Front end of an oil cylinder that pulls on a robot's arm. It joins the barrel, the rod's gland and two gas accumulators, and lets oil pass between them at up to 180 bar.

Datum: the rod's axis and the block's front face; depths run backward.

- Barrel: 80 outside, 63 bore, welded in from behind; its end is 36 deep
- Gland: 68 across, round a 40 mm rod, its inner end 23 deep, with a collar 72 × 3 at the front; a 12 mm cover plate presses on the collar, and has four 11 mm holes for its screws, 60 apart across and 78 apart in height
- Accumulators: 84 across, behind the block, 96 above and below the axis; M18 × 1.5 studs, 14 long
- Filling valve and gauge: M14 × 1.5, on the front, 78 above and below

The housing round it is 288 high inside, and leaves 154 of width between the guides of its tie rods. Welding distorts bores, and the gland's seal needs a true one. 300 a year.

One block of S355, 100 × 252 × 48 mm, carries everything, so there are no pipes. The steel welds well to the barrel. Beside the 68 mm gland bore 16 mm of wall remains; at 180 bar that is about 18 × 34 / 16 = 38 MPa. The barrel's seat is 80.2 across and leaves only 9.9 mm. Oil creeps in there as far as the weld, so that wall bears about 18 × 40.1 / 9.9 = 73 MPa, a fifth of the 335 MPa at which S355 of this thickness yields.

The barrel enters a seat 12 mm deep. Between its end and the gland 13 mm stays open, and there the oil leaves: a 10 mm way from each end of the block meets that gap, 29 mm behind the front. Each way crosses the accumulator's thread hole and a 5 mm hole from the valve or gauge. The outer ends are tapped M14 × 1.5 for plugs.

Pressure pushes the gland out with 2,375 mm² × 18 = 43 kN. Four M10 threads, 26 deep, hold the cover plate against it, about 11 kN each.

The block is milled and its ways drilled first. The gland's bore is ground after the barrel is welded in, so it ends up round and in line.

The part in FreeCAD (millimetres):

```python
"""Cylinder block. Z runs forward along the rod's axis from the cylinder's rear pivot: the block's back is at 360, its front face at 408. Y is its height."""

import math
import FreeCAD as App
import Part
from FreeCAD import Vector

WAYS = {"+Y": Vector(0, 1, 0), "-Y": Vector(0, -1, 0), "+Z": Vector(0, 0, 1), "-Z": Vector(0, 0, -1)}


def corners(a, b):
    return [(-a, -b), (a, -b), (a, b), (-a, b)]


LEAD_IN = 1  # on milled seats
PITCH = {3: 0.5, 4: 0.7, 5: 0.8, 6: 1, 8: 1.25, 10: 1.5, 12: 1.75, 16: 2, 20: 2.5, 24: 3}
POINT, JIG_POINT = 140, 118  # of the mill's drills, and of those that are used in a jig
OIL_WAY = 10
PLUG = (14, 1.5, 10)  # oil plugs: thread, pitch, length
DRUM_TO = 408
BLOCK_SCREWS = corners(30, 39)
BARREL_D = 80
BARREL_TO = 372
BLOCK_SIZE = (100, 252)
BLOCK_CORNER = 12
BLOCK_FROM = 360
GLAND_D = 68
ACCUMULATOR_Y = 96
PORT_Y = 78
OIL_Z = 379
ACCUMULATOR_THREAD, ACCUMULATOR_STUD = 18, 14
ACCUMULATORS = [Vector(0, s * ACCUMULATOR_Y, BLOCK_FROM) for s in (-1, 1)]
PORTS = [Vector(0, s * PORT_Y, DRUM_TO) for s in (-1, 1)]
BLOCK_PLUGS = [(Vector(0, s * BLOCK_SIZE[1] / 2, OIL_Z), up) for s, up in ((-1, "-Y"), (1, "+Y"))]


def seat(at, up, d, depth):
    """A bore with a lead-in chamfer."""
    way = WAYS[up]
    r = d / 2
    bore = Part.makeCylinder(r, depth + 0.2, at + way * 0.2, -way)
    chamfer = Part.makeCone(r + LEAD_IN + 0.2, r, LEAD_IN + 0.2, at + way * 0.2, -way)
    return bore.fuse(chamfer)


def blind(at, up, d, depth, point=POINT):
    """A drilled hole with a floor; the depth is that of the full diameter."""
    way = WAYS[up]
    tip = d / 2 / math.tan(math.radians(point / 2))
    hole = Part.makeCylinder(d / 2, depth + 2, at + way * 2, -way)
    return hole.fuse(Part.makeCone(d / 2, 0, tip, at - way * depth, -way))


def tap(at, up, d, depth, fine=0, point=POINT):
    """A tapped hole with a floor, and the deeper core hole of the drill that comes first."""
    way = WAYS[up]
    pitch = fine or PITCH[d]
    core = blind(at, up, round(d - pitch, 1), depth + 2 * pitch, point)
    return core.fuse(Part.makeCylinder(d / 2, depth + 2, at + way * 2, -way))


block = Part.makeBox(BLOCK_SIZE[0], BLOCK_SIZE[1], DRUM_TO - BLOCK_FROM,
                     Vector(-BLOCK_SIZE[0] / 2, -BLOCK_SIZE[1] / 2, BLOCK_FROM))
block = block.makeFillet(BLOCK_CORNER, [e for e in block.Edges if e.BoundBox.ZLength > 1])

tools = [seat(Vector(0, 0, BLOCK_FROM), "-Z", BARREL_D + 0.2, BARREL_TO - BLOCK_FROM)]
tools += [tap(at, "-Z", ACCUMULATOR_THREAD, ACCUMULATOR_STUD + 1, PLUG[1]) for at in ACCUMULATORS]

tools.append(seat(Vector(0, 0, DRUM_TO), "+Z", GLAND_D + 8, 3))
tools.append(seat(Vector(0, 0, DRUM_TO - 3), "+Z", GLAND_D, DRUM_TO - BARREL_TO - 2))
tools += [tap(at, "+Z", PLUG[0], 13, PLUG[1]) for at in PORTS]
tools += [blind(at, "+Z", 5, DRUM_TO - OIL_Z) for at in PORTS]
tools += [tap(Vector(x, y, DRUM_TO), "+Z", 10, 26) for x, y in BLOCK_SCREWS]

for at, up in BLOCK_PLUGS:
    tools.append(tap(at, up, PLUG[0], PLUG[2] + 3, PLUG[1], JIG_POINT))
    # The oil way breaks out into the gland's bore
    depth = (BLOCK_SIZE[1] - GLAND_D) / 2 + 1
    tools.append(Part.makeCylinder(OIL_WAY / 2, depth + 3, at + WAYS[up] * 2, -WAYS[up]))

for tool in tools:
    block = block.cut(tool)

result = block.removeSplitter()
Part.show(result)
```
